Please design the block at the front of a fruit gripper, behind the palm. It ties two side plates together and steadies the drive screw. Zero is its rear face; forward is positive.

- Side plates: 30 apart, 4.76 thick, each with two M3 countersunk screws 10 long, on the centreline at 5 and 14.
- Screw: journal Ø5 × 8, beginning at 12.4, turning at 220 rpm.
- Nut: a neck Ø11 × 12 slides in from behind; at the end of travel the nut's shoulder can meet the rear face with 340 N.
- Palm pad: rubber, with a push-in stem Ø5.3 × 7; its seat is at 35.3.
- Jaws and links move on both sides and leave 22 mm free between them.

Grease is scarce here, juice and rain are not. 200 a year.

The journal runs in this block with little grease, so the block itself should be the bearing. Acetal does that, takes no harm from juice, and is easily milled from bar. At this volume a mould isn't needed.

It is 19 wide, which leaves 1.5 to the moving parts on each side, and 30 deep to fill the space between the plates. From behind, an Ø11.5 bore 12.5 deep takes the nut's neck and covers the greased thread. A reamed Ø5.1 hole runs on for 9 mm to carry the journal. The rear face round the bore is the nut's end stop.

In front, a Ø5.0 hole 8 deep grips the pad's stem by 0.3. Between the two blind holes 5.8 mm stays solid, so juice can't reach the journal that way. The side threads are 7 deep with their drill hole, and stop 2.2 short of the neck's bore.

The model, in build123d:

```python
"""Nose block. z runs forward from the gripper's mounting face, so the block's rear face, zero in the brief, lies at NOSE_Z = 153.7."""

from typing import NamedTuple
from build123d import *

PITCH = {2.5: 0.45, 3: 0.5, 4: 0.7, 5: 0.8, 6: 1, 8: 1.25, 10: 0.75, 20: 1.5}  # M10 and M20 are fine threads
TAP_DRILL = {2.5: 2.05, 3: 2.5, 4: 3.3, 5: 4.2, 6: 5, 8: 6.8, 10: 9.2, 20: 18.5}
GRIP_INSIDE = 30
GRIP_PLATE_T = 4.76
MOUNT_Z = 110
MOUNT_T = 8
SCREW_HUB_L = 12.5
SCREW_TIP_D = 5
SCREW_TIP_L = 8
SCREW_Z = MOUNT_Z + MOUNT_T + 1
NUT_T = 12
NUT_TRAVEL = 10.7
BUFFER_GIVE = 2
NUT_NECK = (11, 12)
NUT_RECESS = 2.5
SKIRT_PLAY = 0.5
NUT_Z = SCREW_Z + SCREW_HUB_L + BUFFER_GIVE - NUT_RECESS
NOSE_Z = NUT_Z + NUT_T + NUT_TRAVEL
NOSE_W = 19
NOSE_SCREWS = (5, 14)
NOSE_SCREW_L = 10
NOSE_FLOOR = NOSE_Z + NUT_NECK[1] + 0.5
PALM_Z = 189
PALM_STEM = (5.3, 7)
UP = (Align.CENTER, Align.CENTER, Align.MIN)
DOWN = (Align.CENTER, Align.CENTER, Align.MAX)


class Holes(NamedTuple):
    """Like holes. Each spot lies at a mouth, with its z pointing out of the piece."""
    spots: list
    d: float
    depth: float
    thread: float = 0  # tapped length
    seat: tuple = ()  # counterbore: diameter, depth
    sink: float = 0  # countersink diameter
    ream: bool = False
    through: bool = False
    lead: float = 0  # metal that may stand above the mouth


def tapped(spots, m, grip):
    """Blind holes for screws that enter by grip."""
    return Holes(spots, m, round(grip + 3.5 * PITCH[m], 1), round(grip + 1.6 * PITCH[m], 1))


def facing(way, *points):
    return [Plane(point, z_dir=way).location for point in points]


def drill(*patterns):
    """Cuts holes in the part that is being built."""
    for h in patterns:
        over = h.lead + 0.3
        with Locations(*[spot * Pos(0, 0, over) for spot in h.spots]):
            Cylinder(h.d / 2, (h.thread or h.depth) + over, align=DOWN, mode=Mode.SUBTRACT)
            if 0 < h.thread < h.depth:
                Cylinder(TAP_DRILL[h.d] / 2, h.depth + over, align=DOWN, mode=Mode.SUBTRACT)
            if h.seat:
                Cylinder(h.seat[0] / 2, h.seat[1] + over, align=DOWN, mode=Mode.SUBTRACT)
            if h.sink:
                Cone(h.d / 4, h.sink / 2 + over, h.sink / 2 + over - h.d / 4, align=DOWN, mode=Mode.SUBTRACT)


def nose_holes():
    bore, depth = NUT_NECK[0] + SKIRT_PLAY, NOSE_FLOOR - NOSE_Z
    return [Holes(facing((0, 0, -1), (0, 0, NOSE_Z)), SCREW_TIP_D + 0.1, depth + SCREW_TIP_L + 1, seat=(bore, depth), ream=True), Holes(facing((0, 0, 1), (0, 0, PALM_Z)), PALM_STEM[0] - 0.3, PALM_STEM[1] + 1),
            tapped([s for way in (1, -1) for s in facing((0, way, 0), *[(0, way * GRIP_INSIDE / 2, NOSE_Z + z) for z in NOSE_SCREWS])], 3, NOSE_SCREW_L - GRIP_PLATE_T)]


with BuildPart() as nose:
    with Locations((0, 0, NOSE_Z)):
        Box(NOSE_W, GRIP_INSIDE, PALM_Z - NOSE_Z, align=UP)
    drill(*nose_holes())

result = nose.part
```
